The floor of a forklift work platform, on which everything else is mounted.

- Rated for 3,000 N of people and tools. Aloft it lies on two forks, 125 mm wide, centred 355 mm each side of the middle. While people board, it stands on castors under the four fork pockets, each 180 mm long. The castors swivel, so their wheels touch the ground up to 972 mm apart lengthwise.
- Datum: centre of the underside, x along the forks, y across.
- Four fork pockets hang below on M8 cup-head bolts with 8.2 mm square necks, at x = ±390 and ±510, y = ±255 and ±455.
- Two end frames of 25 mm tube, 1,130 mm wide, stand inside the toe boards with their outer faces 1,094 mm apart. M8 screws hold each to the tray's ends at y = ±307.5, 95.5 mm up, and y = ±552.5, 56 mm up.
- A 3 mm steel angle, 104 mm high with 42 mm legs, is welded round the outside of each corner, level with the boards' top. It joins the boards, and the screws at y = ±552.5 pass through it.
- Toe boards on all sides, at least 100 mm above the floor, with no gap beneath.
- Safe underfoot when wet; rain must run off.
- 1,000 a year.

Floor and toe boards are one sheet of 3 mm S235 tread plate, laser cut and folded up on four sides. Folding leaves no gap under the boards and stiffens the floor's edges.

The outside is 1,102 × 1,140 mm. That leaves 1,096 mm between the end boards, but the plate's diamonds stand on their inner faces too, 1 mm high as on the floor. So the end frames find the 1,094 mm they need, and bear on the diamonds. A tray 1,100 mm long would leave them only 1,092 mm, 2 mm too little. Each side of the frames' width, 1 mm is left. The boards stand 105 mm above the sheet.

The inside bend radius is one thickness, 3 mm. Each fold stops 6 mm short of the corner, which frees the press brake and leaves a drain.

Sixteen 9 mm square holes stop the pocket bolts turning, so they tighten from below. Eight round 9 mm holes in the end boards take the frame screws.

Between the forks the floor spans 585 mm. A spread 3,000 N bends it to about 68 MPa. On the castors the wheels stand up to 486 mm from the middle, and each half of the load, 1,500 N, acts 275 mm from it. That makes 1,500 × (486 − 275) = 316,500 N·mm at mid-length. The flat sheet alone, without the side boards' help, would bend to about 185 MPa, averaged across its width. S235 yields at 235 MPa. It will still spring under one foot, which needs a test.

The part in FreeCAD (millimetres):

```python
"""Tray."""

import math

import FreeCAD as App
import Part
from FreeCAD import Vector

SHEET = 3
FOLD = 2 * SHEET
BOLT_HOLE = 9
CASTOR_H = 100
POCKET_H = 70
POCKET_X = 450
POCKET_Y = 355
POCKET_HOLES = (120, 200)
NECK_HOLE = 9
TRAY_L, TRAY_H = 1102, 108  # leaves the end frames 1094 between the end boards' diamonds
TRAY_W = 1140
TRAY_Z = CASTOR_H + POCKET_H
TOE_Z = TRAY_Z + TRAY_H
TREAD_PITCH, TREAD_COLUMNS, TREAD_ROWS, TREAD_CLEAR, TOE_ROW_Z = 22, 47, 49, 25, 27
DIAMOND_L, DIAMOND_W, DIAMOND_H, DIAMOND_ROOT, DIAMOND_SLOPE = 34, 9, 1, 0.3, 55
UPRIGHT_DIAMOND_H = DIAMOND_H  # the boards are the same rolled plate as the floor
ANGLE_H = 104
TUBE = 25
FRAME_W = 1130
POST_Y = (FRAME_W - TUBE) / 2
POST_BOLT_Z = TOE_Z - ANGLE_H / 2
SILL_Z = TOE_Z - TUBE / 2
OPENING = 590
JAMB_Y = (OPENING + TUBE) / 2
SIDES = (-1, 1)
CORNERS = [(sx, sy) for sx in SIDES for sy in SIDES]
X, Y, Z = Vector(1, 0, 0), Vector(0, 1, 0), Vector(0, 0, 1)


def four(pitch, x=0, y=0):
    """The corners of a rectangular pattern."""
    return [(x + sx * pitch[0] / 2, y + sy * pitch[1] / 2) for sx, sy in CORNERS]


POCKETS = four((2 * POCKET_X, 2 * POCKET_Y))
FLOOR_BOLTS = [spot for pocket in POCKETS for spot in four(POCKET_HOLES, *pocket)]
TOE_BOLTS = [(JAMB_Y, SILL_Z), (POST_Y, POST_BOLT_Z)]


def lay(at, along, inward):
    """A plane on a toe board's face: x runs along the board and y points up."""
    return App.Placement(at, App.Rotation(along, inward, along.cross(inward), "ZXY"))


def channel(across, width, height):
    """The section of sheet folded to a U."""
    side = width / 2
    outer = FOLD - FOLD * math.sqrt(0.5)
    inner = FOLD - (FOLD - SHEET) * math.sqrt(0.5)

    def at(x, z):
        return across * x + Z * z

    def line(start, end):
        return Part.LineSegment(at(*start), at(*end)).toShape()

    def arc(start, middle, end):
        return Part.Arc(at(*start), at(*middle), at(*end)).toShape()

    return Part.Face(Part.Wire([
        line((-side, height), (-side, FOLD)),
        arc((-side, FOLD), (-side + outer, outer), (-side + FOLD, 0)),
        line((-side + FOLD, 0), (side - FOLD, 0)),
        arc((side - FOLD, 0), (side - outer, outer), (side, FOLD)),
        line((side, FOLD), (side, height)),
        line((side, height), (side - SHEET, height)),
        line((side - SHEET, height), (side - SHEET, FOLD)),
        arc((side - SHEET, FOLD), (side - inner, inner), (side - FOLD, SHEET)),
        line((side - FOLD, SHEET), (-side + FOLD, SHEET)),
        arc((-side + FOLD, SHEET), (-side + inner, inner), (-side + SHEET, FOLD)),
        line((-side + SHEET, FOLD), (-side + SHEET, height)),
        line((-side + SHEET, height), (-side, height)),
    ]))


def frustum(height):
    """One diamond, from its root in the sheet to its flat top."""
    inset = (DIAMOND_ROOT + height) * math.tan(math.radians(DIAMOND_SLOPE))
    inradius = DIAMOND_L * DIAMOND_W / 2 / math.hypot(DIAMOND_L, DIAMOND_W)
    scale = 1 - inset / inradius
    corners = [(DIAMOND_L / 2, 0), (0, DIAMOND_W / 2), (-DIAMOND_L / 2, 0), (0, -DIAMOND_W / 2)]
    root = [Vector(x, y, -DIAMOND_ROOT) for x, y in corners]
    top = [Vector(x * scale, y * scale, height) for x, y in corners]
    outlines = [root, top] + [[root[i - 1], root[i], top[i], top[i - 1]] for i in range(4)]
    faces = [Part.Face(Part.makePolygon(points + points[:1])) for points in outlines]
    return Part.Solid(Part.Shell(faces))


def tread(face, columns, rows, bolts=(), height=UPRIGHT_DIAMOND_H):
    """Flat-topped diamonds, crossed row by row about the middle of a face; none is drawn under a head or nut."""
    diamond = frustum(height)
    spots = [((i - (columns - 1) / 2) * TREAD_PITCH, (j - (rows - 1) / 2) * TREAD_PITCH, 45 * (-1) ** j)
             for j in range(rows) for i in range(j % 2, columns, 2)]
    placed = []
    for x, y, angle in spots:
        if all(math.dist((x, y), bolt) > TREAD_CLEAR for bolt in bolts):
            stud = diamond.copy()
            stud.Placement = face * App.Placement(Vector(x, y, 0), App.Rotation(Z, angle))
            placed.append(stud)
    return placed


def floor_tread():
    return tread(App.Placement(Vector(0, 0, SHEET), App.Rotation()), TREAD_COLUMNS, TREAD_ROWS, FLOOR_BOLTS, DIAMOND_H)


# the open corners drain the floor
half_l, half_w = TRAY_L / 2 - FOLD, TRAY_W / 2 - FOLD
sides = channel(Y, TRAY_W, TRAY_H).translated(X * -half_l).extrude(X * (2 * half_l))
ends = channel(X, TRAY_L, TRAY_H).translated(Y * -half_w).extrude(Y * (2 * half_w))
tray = sides.fuse(ends).removeSplitter()
tray = tray.cut([
    Part.makeBox(NECK_HOLE, NECK_HOLE, SHEET, Vector(x - NECK_HOLE / 2, y - NECK_HOLE / 2, 0))
    for x, y in FLOOR_BOLTS
])
tray = tray.cut([
    Part.makeCylinder(BOLT_HOLE / 2, TRAY_L, Vector(-TRAY_L / 2, s * y, z - TRAY_Z), X)
    for s in SIDES for y, z in TOE_BOLTS
])

diamonds = floor_tread()
toe_rows = 4
toe_middle = TOE_ROW_Z + (toe_rows - 1) / 2 * TREAD_PITCH
sill_bolts = [(s * JAMB_Y, SILL_Z - TRAY_Z - toe_middle) for s in SIDES]
for out, across, bolts in ((X, TRAY_L, sill_bolts), (-X, TRAY_L, sill_bolts), (Y, TRAY_W, ()), (-Y, TRAY_W, ())):  # the sills bear on the end boards' top row
    middle = out * (across / 2 - SHEET) + Z * toe_middle
    diamonds += tread(lay(middle, out.cross(Z), Z), TREAD_COLUMNS, toe_rows, bolts)

result = tray.fuse(Part.makeCompound(diamonds))
Part.show(result)
```
